This tray slides onto the two armrests of a highchair; 30,000 a year. It must hold a 220 mm plate and a cup, carry 3 kg anywhere and leave room for the child's body.

- Rails: 36 mm wide, centred 194 mm either side of the middle. Each has a groove in its outer face, 6.5 mm high and 5 mm deep, centred 30 mm below the top.
- Latches: one outside each rail, under the tray. Each slides 6 mm on two screwed posts 44 mm apart, pushed by a spring 7.5 mm in diameter and 26 mm long. In the forward setting the rail ends 14 mm ahead of the latch. The latch's tooth, 11.6 mm wide at the tray's underside, enters a notch in the rail's outer face.
- Storage hangers: screwed underneath, 250 mm from the middle and 82 mm ahead of the latches, each to two posts 52 mm apart from front to back. All posts take 3.5 mm tapping screws.
- A removable 2 mm liner clips on at both sides, each with a barb 20 mm wide, 60 mm ahead of the latches and 15 to 19 mm below the deck's top.

At most 630 mm wide with the liner. Food contact, daily washing.

Plate and cup set the area: the tray is 564 mm wide and about 405 mm deep, with a well 20 mm deep. A recess 332 mm wide in the rear edge takes the child's body and leaves an ear over each rail.

Two ribs under each ear form a channel with 0.4 mm of play a side. Two hooks, each 32 mm long, reach 3.8 mm into the rail's groove. They matter because the load lies ahead of the rails: 3 kg near a front corner lifts the rear of that side with about 138 N, or a pressure of 1.1 MPa on a single hook and about 3.3 MPa of bending at its root, which PP carries.

PP is moulded in a polished tool with 2.5 mm walls, an 8 mm rounded rim and a 42 mm skirt that hides and stiffens the underside. Windows in the deck above the hooks let the mould form them without slides there, and the liner covers the windows, at the rear by at least 2.7 mm. With the rear hooks and their windows 3 mm further back, its edge would only meet that of the windows and leave up to 0.3 mm open at a corner, where food gets in, and the opening for the rail would trim these hooks to 30 mm. Slides at the sides make only the openings for the liner's clips. Posts for latches and hangers are moulded in.

The opening in the channel's outer rib for the latch's tooth is 13 mm wide at the bottom and narrows to 12.2 mm at the deck, which leaves the tooth 0.3 mm of play a side. If it were 0.6 mm narrower, it would be only as wide as the tooth at the deck, and the latch could jam and leave the tray unlocked.

The part in FreeCAD (millimetres):

```python
"""Tray: x across from the middle, y forward, z up from the top of the deck.

The latches stand at y = 110, and the rails' tops at z = -2.5.
RAIL_TOP and GROOVE_V are heights in the armrest's own frame; only their difference counts here.
"""

import FreeCAD as App
import Part
from FreeCAD import Vector
from math import copysign, cos, radians, sin, tan

WALL, RIB, PLAY = 2.5, 1.8, 0.3
DRAFT, CORE_DRAFT = 1, 0.6
POST_D = 7.8
PILOT_D = 2.8
LEG_Y = 250
SPRING_LONG = 26
ARM_Y = 194
ARM_HALF = 18
RAIL_TOP = 227
GROOVE_V = 197
GROOVE_WIDE = 6.5
TRAY_HALF = 282
TRAY_DEEP = 42
TRAY_EDGE = 8
TRAY_EAR = 16
WELL_DEEP = 20
TRAY_PLAN = [(166, 90, 55), (166, TRAY_EAR, 14), (TRAY_HALF, TRAY_EAR, 75), (TRAY_HALF, 385, 120), (0, 430, 700)]
WELL_PLAN = [(155, 112, 20), (155, 228, 30), (254, 228, 25), (254, 362, 95), (0, 402, 600)]
TRAY_HOOKS = (45, 84)  # the rear windows start 3 mm inside the liner's edge
HOOK_LONG = 32
CLIP_Y = 170
LATCH_Y = 110
LATCH_POSTS = [(15, -22), (15, 22)]
LATCH_SEAT = 6.5
TAB_Z = 14
HANGER_Y = 192
HANGER_POSTS = [(0, -26), (0, 26)]


def outline(corners, z, inset=0):
    """A wire at z through counterclockwise corners (x, y) or (x, y, radius), set in all round by inset."""
    points = [Vector(c[0], c[1], z) for c in corners]
    ways = [(b - a).normalize() for a, b in zip(points, points[1:] + points[:1])]
    turns = []
    for k, corner in enumerate(corners):
        before, after = ways[k - 1], ways[k]
        point = points[k] + Vector(0, 0, 1).cross(before + after) * (inset / (1 + before.dot(after)))
        if corner[2:]:
            radius = corner[2] - inset * copysign(1, before.cross(after).z)
            angle = before.getAngle(after) / 2
            start = point - before * (radius * tan(angle))
            end = point + after * (radius * tan(angle))
            middle = point + (after - before).normalize() * (radius * (1 / cos(angle) - 1))
            turns.append((start, end, [Part.Arc(start, middle, end).toShape()]))
        else:
            turns.append((point, point, []))
    edges = []
    for k, (start, end, arc) in enumerate(turns):
        edges.append(Part.LineSegment(turns[k - 1][1], start).toShape())
        edges += arc
    return Part.Wire(edges)


def mirrored(corners):
    return corners + [(-c[0], *c[1:]) for c in reversed(corners) if c[0]]


def rectangle(x0, x1, y0, y1):
    return [(x0, y0), (x1, y0), (x1, y1), (x0, y1)]


def pad(corners, z0, z1, edge=0, lean=DRAFT, inset=0):
    """The outline drawn from z0 to z1, narrowing by the draft, with its far edge rounded."""
    narrowed = inset + abs(z1 - z0) * tan(radians(lean))
    body = Part.makeLoft([outline(corners, z0, inset), outline(corners, z1, narrowed)], True, True)
    if edge:
        far = [e for e in body.Edges if all(abs(v.Z - z1) < 1e-5 for v in e.Vertexes)]
        body = body.makeFillet(edge, far)
    return body


def pin(at, d, z0, z1, lean=CORE_DRAFT):
    """A boss or a cored hole, d across at z0 and narrowing toward z1."""
    high = abs(z1 - z0)
    return Part.makeCone(
        d / 2, d / 2 - high * sin(radians(lean)), high, Vector(*at, z0), Vector(0, 0, copysign(1, z1 - z0))
    )


def rib(a, b, z0, z1, thick=RIB):
    """A rib that runs along x or y."""
    (x0, x1), (y0, y1) = map(sorted, zip(a, b))
    return pad(rectangle(x0 - thick / 2, x1 + thick / 2, y0 - thick / 2, y1 + thick / 2), z0, z1, lean=CORE_DRAFT)


def tray_body(inset=0):
    body = pad(mirrored(TRAY_PLAN), -TRAY_DEEP, -inset, TRAY_EDGE - inset, inset=inset)
    return body.cut(tray_well(inset))


def tray_well(grown=0):
    return pad(mirrored(WELL_PLAN), 2, -WELL_DEEP - grown, 10 + grown, 5, -grown)


CHANNEL_IN, CHANNEL_OUT = ARM_Y - ARM_HALF - 0.4, ARM_Y + ARM_HALF + 0.4
HOOK_TOP = GROOVE_V + GROOVE_WIDE / 2 - PLAY - RAIL_TOP - WALL
LATCH_X = CHANNEL_OUT + 3.5
TRAY_POSTS = [(LATCH_X + x, LATCH_Y + y) for x, y in LATCH_POSTS] + [(LEG_Y + x, HANGER_Y + y) for x, y in HANGER_POSTS]


def hook_windows():
    return [pad(rectangle(CHANNEL_OUT - 5.6, CHANNEL_OUT + 0.9, y - HOOK_LONG / 2 - 1, y + HOOK_LONG / 2 + 1), 0, HOOK_TOP) for y in TRAY_HOOKS]


def clip_window():
    return Part.makeBox(6, 22, 4.7, Vector(TRAY_HALF - 5, CLIP_Y - 11, -19.5))


def rail_mouth():
    """Where the arm's rail enters its channel."""
    return pad(rectangle(CHANNEL_IN - 0.7, CHANNEL_OUT + 0.7, 0, TRAY_EAR + 12), -TRAY_DEEP, -WALL)


seat = LATCH_X - LATCH_SEAT + SPRING_LONG
ribs = []
for x, thick in ((CHANNEL_IN - 1.2, 2.4), (CHANNEL_OUT + 1.6, 3.2)):
    ribs.append(rib((x, 0), (x, 185), 0, -38, thick))
for y in (35, 47, 59, 72, 148):
    ribs.append(rib((CHANNEL_OUT + 1.2, y), (TRAY_HALF, y), 0, -36, 2.2))
for p in TRAY_POSTS:
    ribs.append(pin(p, POST_D - 0.6, 0, -WALL - TAB_Z - PLAY))
ribs.append(rib((seat + RIB / 2, LATCH_Y - 6), (seat + RIB / 2, LATCH_Y + 6), 0, -17))
for y in (-5, 5):
    ribs.append(rib((seat - 6, LATCH_Y + y), (seat, LATCH_Y + y), 0, -17))
for y in TRAY_HOOKS:
    ribs.append(pad(rectangle(CHANNEL_OUT - 4.2, CHANNEL_OUT + 1, y - HOOK_LONG / 2, y + HOOK_LONG / 2), HOOK_TOP, HOOK_TOP - 4.5))
ribs = ribs[0].multiFuse(ribs[1:])
# The opening for the latch's tooth is narrowest at the deck, and leaves it 0.3 mm a side there
ribs = ribs.cut(pad(rectangle(CHANNEL_OUT - 2, LATCH_X + 1, LATCH_Y - 6.5, LATCH_Y + 6.5), -40, -WALL, lean=CORE_DRAFT))
ribs = ribs.common(tray_body(WALL / 2))

tray = tray_body().cut(tray_body(WALL)).fuse(ribs)
for window in hook_windows():
    tray = tray.cut(window)
for p in TRAY_POSTS:
    tray = tray.cut(pin(p, PILOT_D, -WALL - TAB_Z - PLAY, -WALL))
tray = tray.cut(clip_window()).cut(rail_mouth())

half = Part.makeBox(300, 500, 100, Vector(0, 0, -50))
tray = tray.common(half)
tray = tray.fuse(tray.mirror(Vector(0, 0, 0), Vector(1, 0, 0))).removeSplitter()

result = tray
Part.show(result)
```
